A toy robot's tin head is made of two shells, 0.22 mm thick, that meet in a seam across each cheek. Design the round ear that sits on the seam and ties the shells together there.

Origin: centre of the ear on the outer face of the front shell; z points outward, y rearward. The front shell ends at y 0. The rear shell's outer face lies 0.27 mm deeper, at z -0.27, and runs on under the front one to y -1.2. Slots can be cut in both shells to suit you. Once the head is together, its inside is reached only from below, through an opening of 19 × 16 mm.

For looks, keep it under 13 mm across and 4.5 mm proud. It carries no load but the touch of fingers. One ear must fit both cheeks. The outside is coloured. We need 100,000 a year.

The ear is a shallow drawn cup, 11 mm across and 3.5 mm high, in 0.22 mm tinplate on DC01. The 1 mm edge radius is soft to the finger and easy to draw. The colour is on the sheet already, so there is no solder or weld.

Two tabs do the tying. They stand on the rim at y -5.35 and +5.35, so one passes through each shell, well clear of the lap. Both fold toward the centre of the ear. They are only 1.6 mm long, enough to turn over behind a single sheet with a tool that comes up through the chin.

A flat rim would rock on the step at the seam. So the rear part of the rim, from y 0.3 on, is 0.27 mm longer and follows the step; the rear tab starts that much deeper too. The shape is the same above and below its middle, and so one ear fits left and right.

The part in build123d (millimetres):

```python
"""Ear."""

from functools import cache
from math import pi
from build123d import *

TIN = 0.22  # a stock gauge
LAP = TIN + 0.05  # step where one shell lies inside another
TAB_W, TAB_L, TAB_R = 2, 2.5, 0.6
HEAD_LAP = 1.2
EAR_D = 11
EAR_H = 3.5
EAR_EDGE = 1
EAR_TAB_L = 1.6


def bent(points, radius, t=TIN):
    """The section of a strip that is bent along its middle line; radius is the inner one."""
    radii = [r + t / 2 for r in radius] if isinstance(radius, list) else radius + t / 2
    with BuildSketch() as strip:
        with BuildLine():
            FilletPolyline(points, radius=radii)
        trace(line_width=t)
    return strip.sketch


def site(at, out, fold):
    """Where a tab leaves an edge: x runs out along the tab, z the way it is folded."""
    return Plane(at, x_dir=out, z_dir=fold).location


@cache
def tab(folded, grip=TIN, t=TIN, width=TAB_W, length=TAB_L):
    """A tab that passes through grip of metal and is folded flat behind it."""
    root = -t
    corner = grip + t / 2
    tail = length - corner + t * (2 - pi / 2)
    with BuildPart() as lug:
        with BuildSketch(Plane.XZ):
            if folded:
                add(bent([(root, 0), (corner, 0), (corner, tail)], t / 2, t))
            else:
                with Locations((root, 0)):
                    Rectangle(length - root, t, align=(Align.MIN, Align.CENTER))
        extrude(amount=width / 2, both=True)
        along, through = (Axis.Z, Axis.X) if folded else (Axis.X, Axis.Z)
        fillet(lug.edges().filter_by(through).group_by(along)[-1], TAB_R)
    return lug.part


def lap(side):
    """The rear shell of the head (side 1) lies inside the front one (side -1)."""
    return LAP if side > 0 else 0


SIDES = (1, -1)
DOWN = (0, 0, -1)
EAR_TABS = {s: site((0, s * (EAR_D / 2 - 0.7 * TIN), -lap(s)), DOWN, (0, -s, 0)) for s in SIDES}


@cache
def cup_form(diameter, height, edge, wall=0):
    """A round cup with its rim on z = 0, less a wall; it runs on below the rim."""
    with BuildPart() as form:
        with BuildSketch(Plane.XY.offset(height - wall)):
            Circle(diameter / 2 - wall)
        extrude(amount=-2 * height - TAB_L)
        fillet(form.edges().sort_by(Axis.Z)[-1], edge - wall)
    return form.part


folded = True

with BuildPart() as ear:
    add(cup_form(EAR_D, EAR_H, EAR_EDGE))
    add(cup_form(EAR_D, EAR_H, EAR_EDGE, TIN), mode=Mode.SUBTRACT)
    split(bisect_by=Plane.XY.offset(-LAP))
    with Locations((0, HEAD_LAP / 4, 0)):  # the rim steps over the seam of the head
        Box(2 * EAR_D, EAR_D, EAR_H, align=(Align.CENTER, Align.MAX, Align.MAX), mode=Mode.SUBTRACT)
    with Locations(list(EAR_TABS.values())):
        add(tab(folded, length=EAR_TAB_L))

result = ear.part
```
